- Closes the side opening in a robot's base and carries the small circuit board with the backup cell, so that the cell comes out with it.
- Datum: centre of the opening, which is 200 × 86 mm.
- Base: four M6 threads at 224 × 108, on a flat land at least 22 wide all round, with a 1 mm rubber gasket.
- Board: 120 × 60, with four holes at 112 × 52. It sits inside on 12 mm M3 standoffs with Ø4.2 shanks, tapped right through, and must pass through the opening.
- Load: the board's few grams, and knocks from outside near floor level.
- Dust and splashes, IP54. 200 a year.

This is a flat plate with eight holes, so I laser-cut it from 3 mm S235 and coat it black. It measures 246 × 130 with 5 mm corners and covers the gasket land.

Four 6.6 mm holes take the M6 screws. Four 4.2 mm holes at 112 × 52 take the standoffs, which are pressed in. They pass through the plate, so the board stands 9 mm behind it. Their open bores need a drop of sealant against splashes. The board clears the opening by 40 mm at each end and 13 at each side.

With only four screws the cell is quickly reached. The cost is a 224 mm span between screws along the long edges, where a 3 mm plate presses the gasket least. The seal there has to be tested.

The part in FreeCAD (millimetres):

```python
"""Hatch cover. Carries the battery board, so that four screws give the cell free."""

import FreeCAD as App
import Part
from FreeCAD import Vector


def corners(u, v, about=(0, 0)):
    return [(about[0] + a * u / 2, about[1] + b * v / 2) for a in (-1, 1) for b in (-1, 1)]


CLEAR = {3: 3.4, 4: 4.5, 5: 5.5, 6: 6.6, 8: 9, 10: 11, 12: 13.5, 16: 17.5}

HATCH_W = 246
HATCH_H = 130
HATCH_SCREWS = corners(HATCH_W - 22, HATCH_H - 22)
PLATE_T = 3
BOARD_HOLES = (52, 112)
STANDOFF_D = 4.2


def rect(w, h, thickness, r):
    """A plate centred on the origin, with its upright edges rounded."""
    plate = Part.makeBox(w, h, thickness, Vector(-w / 2, -h / 2, 0))
    return plate.makeFillet(r, [e for e in plate.Edges if e.BoundBox.ZLength > thickness / 2])


STANDOFFS = corners(*BOARD_HOLES[::-1])
holes = [(HATCH_SCREWS, CLEAR[6]), (STANDOFFS, STANDOFF_D)]

part = rect(HATCH_W, HATCH_H, PLATE_T, 5)
part = part.cut([
    Part.makeCylinder(d / 2, PLATE_T + 2, Vector(x, y, -1))
    for points, d in holes
    for x, y in points
])

result = part
Part.show(result)
```
